Between a robot's white chest and its white right side runs a long strip of body, to be finished in grey. It should carry one sharp line along its whole length.

Datum: floor, centre plane (right is negative x), y to the rear. The outer skins end at these points, on smooth curves:

- Chest: (-107, -301, 450), (-146, -234, 728), (-197, -44, 898), (-191, 111, 951).
- Side, x to about 1 mm: (-158, -267, 449), (-203, -187, 700), (-251, -22, 833), (-239, 118, 868).

It starts at z 286, over an open slot, and ends at the back panel near y 140. The chest comes off for service; the side stays joined to your part. Behind the side's seam a joining strip needs 12 mm of plain inner face. A rubber gutter needs the same up to 18 mm from the chest's edge.

Neighbouring skins are 3 mm ABS, but from about y -84, z 802 to the back your part is joined to a 3 mm resin lamp lens, which takes the side's place there. People will lean on it. 300 a year.

This is a large, thin, doubly curved skin at 300 a year, so I form it from ABS sheet, 3 mm like its neighbours, trim it by router and paint it grey. Against the side, the same plastic on both sides of the seam bonds well and expands alike. Along the lamp lens the plastics differ, so that stretch needs a tough two-part adhesive that holds both, not ABS solvent cement.

The line is a crease that divides the band into two faces. The one beside the chest is about 46 mm wide at z 450 and about 57 mm over the shoulder. The one beside the side grows from 13 mm at z 450 to 53 mm towards the back. The crease also stiffens what would otherwise be a floppy strip. Its outside radius is about 4 mm along its whole length, so that it shows as a sharp line. One soft curve across the band would round it to about 22 mm at the foot and 8 mm towards the back. The sheet is drawn into a hollow tool, whose corner gives the outer face this radius.

The two long edges are treated differently. Along the side the band butts with only a glue line, since they stay together. Along the chest its inner face stands back about 2 mm, and 3.5 mm at the rear, so that the chest can be lifted away without rubbing paint. The edge is trimmed aslant, so the gap that shows outside is 4 to 5 mm, and nearly 6 mm at the rear.

The inner face is plain, with no ribs or flanges, so the gutter can lie flat, and above about z 500 the joining strip too. Below that the face beside the side narrows to about 10 mm at the foot, less than the strip's 12 mm, so the strip must be bent there to follow the crease. The crease's radius is only about 1 mm inside; the strip's bend may be rounder, and adhesive fills the corner.

The model, in CadQuery:

```python
"""Right band."""

import math
import cadquery as cq

WIDTH = 630
HEIGHT = 1160
WALL = 3  # all formed shells
BOND = 0.1
CREASE_R = 4  # outside, along the whole band
SLOT_TOP = 286
SEAM_Y, SEAM_LEAN = 206, 4  # the seam round the back: y at the floor, and its forward lean
SIDE_Y, SIDE_Z = range(-300, 221, 65), range(0, 901, 75)
SIDE_X = [  # half the body's width: a row for each SIDE_Z, a column for each SIDE_Y
    (116, 207, 260, 281, 290, 295, 298, 295, 281),
    (117, 212, 271, 288, 295, 301, 306, 305, 290),
    (117, 215, 277, 290, 295, 301, 307, 311, 296),
    (117, 215, 277, 290, 295, 301, 307, 311, 296),
    (118, 209, 268, 288, 295, 301, 306, 306, 290),
    (121, 197, 248, 277, 292, 299, 299, 289, 270),
    (125, 186, 228, 255, 274, 285, 282, 266, 244),
    (128, 181, 216, 241, 259, 268, 265, 246, 220),
    (131, 179, 211, 234, 250, 258, 253, 233, 204),
    (135, 179, 209, 231, 247, 254, 248, 227, 197),
    (141, 182, 211, 232, 247, 253, 246, 225, 194),
    (148, 187, 215, 235, 248, 253, 246, 225, 194),
    (155, 193, 220, 239, 251, 255, 247, 226, 195)]
CHEST = [  # from the foot over the shoulder: y, z of the middle, then x, y, z of the edge
    (-318, 240, 98, -302, 240), (-319, 345, 101, -303, 345), (-318, 450, 107, -301, 450), (-311, 555, 117, -291, 553),
    (-294, 655, 130, -270, 650), (-260, 742, 146, -234, 728), (-205, 816, 164, -183, 793), (-135, 877, 182, -118, 852),
    (-55, 922, 197, -44, 898), (35, 951, 202, 39, 933), (110, 962, 191, 111, 951), (185, 964, 170, 185, 959)]
BAND = [  # beside each row of CHEST: x, y, z of the band's crease, then y, z of its seam with the side
    (140, -286, 240, -281, 240), (145, -284, 345, -277, 345), (152, -278, 450, -267, 449), (162, -265, 551, -249, 547),
    (176, -242, 643, -221, 636), (194, -207, 714, -187, 700), (214, -161, 771, -144, 753), (233, -102, 822, -89, 799),
    (247, -32, 864, -22, 833), (252, 46, 899, 52, 857), (242, 114, 921, 118, 868), (220, 186, 935, 188, 872)]
SIDE_TURN = 22
SIDE_RISE = 15


def sin(angle):
    return math.sin(math.radians(angle))


def cos(angle):
    return math.cos(math.radians(angle))


def tan(angle):
    return math.tan(math.radians(angle))


SIDE_WAY = cq.Vector(cos(SIDE_RISE) * cos(SIDE_TURN), -cos(SIDE_RISE) * sin(SIDE_TURN), sin(SIDE_RISE))
SIDE_VIEW = cq.Plane(origin=(0, 0, 0), xDir=(sin(SIDE_TURN), cos(SIDE_TURN), 0), normal=SIDE_WAY)


def seam_y(z):
    return SEAM_Y - z * tan(SEAM_LEAN)


def curve(points):
    return cq.Edge.makeSpline([cq.Vector(p) for p in points], parameters=list(range(len(points))))


def faired(rows):
    """The rows with two more between each pair, on splines through their columns."""
    columns = [curve(column) for column in zip(*rows)]
    return [[column.positionAt(k / 3, mode="parameter") for column in columns] for k in range(3 * len(rows) - 2)]


def lofted(curves):
    loft = cq.Solid.makeLoft([cq.Wire.assembleEdges([c]) for c in curves])
    return cq.Workplane(obj=loft).faces("%BSPLINE").val()


def seen(view, points):
    return [view.toLocalCoords(p).toTuple()[:2] for p in points]


side_rows = [[(x, y, z) for x, y in zip(row, SIDE_Y)] for row, z in zip(SIDE_X, SIDE_Z)]
side_face = lofted([curve(row) for row in faired(side_rows)])


def on_side(y, z):
    """Where a line from the outside, along x, meets the side."""
    line = cq.Edge.makeLine(cq.Vector(WIDTH, y, z), cq.Vector(0, y, z))
    xs = sorted(v.X for v in line.split(side_face).Vertices())
    return cq.Vector(xs[-2], y, z)


band_rows = faired([(edge[2:], row[:3], on_side(*row[3:])) for edge, row in zip(CHEST, BAND)])


def creased(a, b, c):
    """A section of the band: straight from the crease at b to beyond a and c, and rounded at b."""
    to_chest, to_side = (a - b).normalized(), (c - b).normalized()
    near = 6.4 * CREASE_R * (to_chest + to_side).Length / (to_chest - to_side).Length ** 2  # gives the same radius at every angle of the crease
    return cq.Edge.makeBezier(
        [b + to_chest * 75, *[b + to_chest * near] * 3, *[b] * 4, *[b + to_side * near] * 3, b + to_side * 75])


def band_sheet():
    face = lofted([creased(*row) for row in band_rows])
    return face.thicken(-math.copysign(WALL, face.normalAt().dot(SIDE_WAY)))


def beyond(points, corners, shift=(0, 0)):
    """The field between a seam and far corners, as the side is trimmed."""
    return (
        cq.Workplane(SIDE_VIEW)
        .spline([(u + shift[0], v + shift[1]) for u, v in points])
        .polyline(corners, includeCurrent=True)
        .close()
        .extrude(HEIGHT)
    )


def band_outline():
    rows, inner = band_rows, []
    for k, (a, b, c) in enumerate(rows):
        along = rows[min(k + 1, len(rows) - 1)][0] - rows[max(k - 1, 0)][0]
        inner.append(a + (b - a).normalized() * (2.2 if a.y < 80 else 3.5) - (b - a).cross(along).normalized() * WALL)
    end = [p + (q - p) * ((seam_y(p.z) - 3.5 - p.y) / (q.y - p.y)) for p, q in zip(*rows[-4:-2])]
    start = [p + (q - p) * ((SLOT_TOP - p.z) / (q.z - p.z)) for p, q in zip(*rows[1:3])]
    ends = seen(SIDE_VIEW, [start[0] * 2 - start[2], start[2] * 2 - start[0], end[2] * 1.3 - end[1] * 0.3, end[1], end[0] * 1.3 - end[1] * 0.3])
    band_seam = seen(SIDE_VIEW, [c for a, b, c in rows])
    band = beyond(band_seam, [(100, 1100), (-400, 1000), (-400, 150)], (-BOND, BOND))
    chest = beyond(seen(SIDE_VIEW, inner), [(200, 1200), (-500, 1200), (-500, 150)])
    return (
        cq.Workplane(SIDE_VIEW)
        .polyline([*ends, (-350, 900)])
        .close()
        .extrude(HEIGHT)
        .intersect(band)
        .cut(chest)
    )


left = cq.Workplane(obj=band_sheet()).intersect(band_outline())

result = left.mirror("YZ")
```
